In a robot's wrist a belt pulley drives a small bevel gear. Design the shaft that joins them; 400 are made a year.

Zero is the inner side of the outer bearing; plus is toward the gear.
- Outer bearing, 8 × 19 × 6, from -6 to 0. Its inner ring is 11.5 mm across.
- Pulley: 8 mm bore, 2 mm keyway, from -6 outward. A washer under an M4 end screw clamps it at -18.5.
- Bevel gear: 8 mm bore, back face at +2, ends at +17. A 3 mm cross hole at +5.5 takes a spring pin.
- Inner bearing, 4 × 9 × 4, from 48.5 to 52.5. Its inner ring is 5.75 mm across.
- At +29 a screw head comes within 6 mm of the axis, and at +41 the mating gear's teeth come within 5.3 mm.
- Peak torque 3.5 N m, 1,050 rpm, 170 N on the inner bearing. Greased.

Bending decides the middle. From the inner bearing to the gear's front end 170 N act over 33 mm, which in an 8 mm shaft gives 170 × 33 / 50 = 110 MPa. C45 bears that without hardening; the pin hole, inside the gear's hub, is to be tested. The screw head at +29 is 2 mm away, and the mating gear's teeth at +41 are 1.3 mm away.

A collar 11 mm across and 2 mm thick does two jobs: the outer bearing's inner ring rests on one side and the gear's back on the other. It stays below the ring's 11.5 mm. The end stops at -18, 0.5 mm short of the washer, so the M4 screw clamps pulley and ring against the collar.

A closed keyway 10 mm long and 1.2 mm deep takes the pulley's key. In the gear's 3 mm cross hole the pin carries 3.5 / 0.008 = 440 N on each side.

The inner end steps down to 4 mm behind a 5.6 mm shoulder, which touches only the inner ring. The shaft is turned from bar, 70.5 mm long.

The model, in FreeCAD:

```python
"""Bevel shaft, drawn along z. The brief's zero lies at z = -74, and its plus is +z."""

import math
import FreeCAD as App
import Part
from FreeCAD import Vector

K5 = 0.01
PITCH = {3: 0.5, 4: 0.7, 5: 0.8, 6: 1, 8: 1.25, 10: 1.5, 12: 1.75, 16: 2}
TAP_DRILL = {3: 2.5, 4: 3.3, 5: 4.2, 6: 5, 8: 6.8, 10: 8.5, 12: 10.2}
DRILL_POINT = 0.18  # length of a 140 degree point, in diameters
X, Z = Vector(1, 0, 0), Vector(0, 0, 1)


def turned(profile):
    """Revolves a profile of (diameter, level) or (diameter, level, chamfer) corners."""
    corners = [Vector(d / 2, 0, z) for d, z in contour(profile)]
    return Part.Face(Part.makePolygon(corners + corners[:1])).revolve(Vector(0, 0, 0), Z, 360)


def contour(profile):
    corners = []
    for before, (d, z, *edge), after in zip(profile[-1:] + profile[:-1], profile, profile[1:] + profile[:1]):
        for other in (before, after) if edge else ():
            share = edge[0] / math.hypot((other[0] - d) / 2, other[1] - z)
            corners.append((d + (other[0] - d) * share, z + (other[1] - z) * share))
        corners += [] if edge else [(d, z)]
    return corners


def key_seat(width, length, floor, at):
    r, reach = width / 2, (length - width) / 2
    low, high = at - reach, at + reach
    a, b = Vector(floor, -r, low), Vector(floor, r, low)
    c, d = Vector(floor, r, high), Vector(floor, -r, high)
    edges = [
        Part.Arc(a, Vector(floor, 0, low - r), b).toShape(),
        Part.LineSegment(b, c).toShape(),
        Part.Arc(c, Vector(floor, 0, high + r), d).toShape(),
        Part.LineSegment(d, a).toShape(),
    ]
    return Part.Face(Part.Wire(edges)).extrude(X * width)


def tapped(level, size, depth, run_out=2.5):
    """A blind tapped hole going up from level."""
    # run_out: pitches by which the drill goes deeper than the tap
    d, deep = TAP_DRILL[size], depth + run_out * PITCH[size]
    return turned([(0, level - 1), (size, level - 1), (size, level + depth), (d, level + depth),
                   (d, level + deep), (0, level + deep + DRILL_POINT * d)])


TRUNNION_BEARING = (8, 19, 6)
TRUNNION_BEARING_Y = -80
BEVEL_SHAFT_D, BEVEL_COLLAR_Y = TRUNNION_BEARING[0], (TRUNNION_BEARING_Y + TRUNNION_BEARING[2], -72)
PLUG_BEARING, PLUG_BEARING_Y, PLUG_RING_D = (4, 9, 4), -25.5, 5.6
PULLEY_KEY = (2, 10, 2.8, -86)  # DIN 6885 A: width, length, its keyway's floor from the shaft's axis, and its middle along it
PULLEY_WASHER_Y = -92.5
BEVEL_SHAFT_END, BEVEL_SHAFT_TIP, PIN_D, PINION_PIN_Y = PULLEY_WASHER_Y + 0.5, PLUG_BEARING_Y + PLUG_BEARING[2], 3, -68.5
BEVEL_SHAFT = [(0, BEVEL_SHAFT_END), (BEVEL_SHAFT_D + K5 / 2, BEVEL_SHAFT_END, 0.5), (BEVEL_SHAFT_D + K5 / 2, BEVEL_COLLAR_Y[0]), (11, BEVEL_COLLAR_Y[0]), (11, BEVEL_COLLAR_Y[1]),
               (BEVEL_SHAFT_D, BEVEL_COLLAR_Y[1]), (BEVEL_SHAFT_D, PLUG_BEARING_Y - 1, 0.5), (PLUG_RING_D, PLUG_BEARING_Y - 1), (PLUG_RING_D, PLUG_BEARING_Y),
               (PLUG_BEARING[0] + K5 / 2, PLUG_BEARING_Y), (PLUG_BEARING[0] + K5 / 2, BEVEL_SHAFT_TIP, 0.3), (0, BEVEL_SHAFT_TIP)]

keyway = key_seat(*PULLEY_KEY)
pin_hole = Part.makeCylinder(PIN_D / 2, 2 * BEVEL_SHAFT_D, Vector(-BEVEL_SHAFT_D, 0, PINION_PIN_Y), X)
end_screw = tapped(BEVEL_SHAFT_END, 4, 8)

shaft = turned(BEVEL_SHAFT)
result = shaft.cut(keyway).cut(pin_hole).cut(end_screw)
Part.show(result)
```
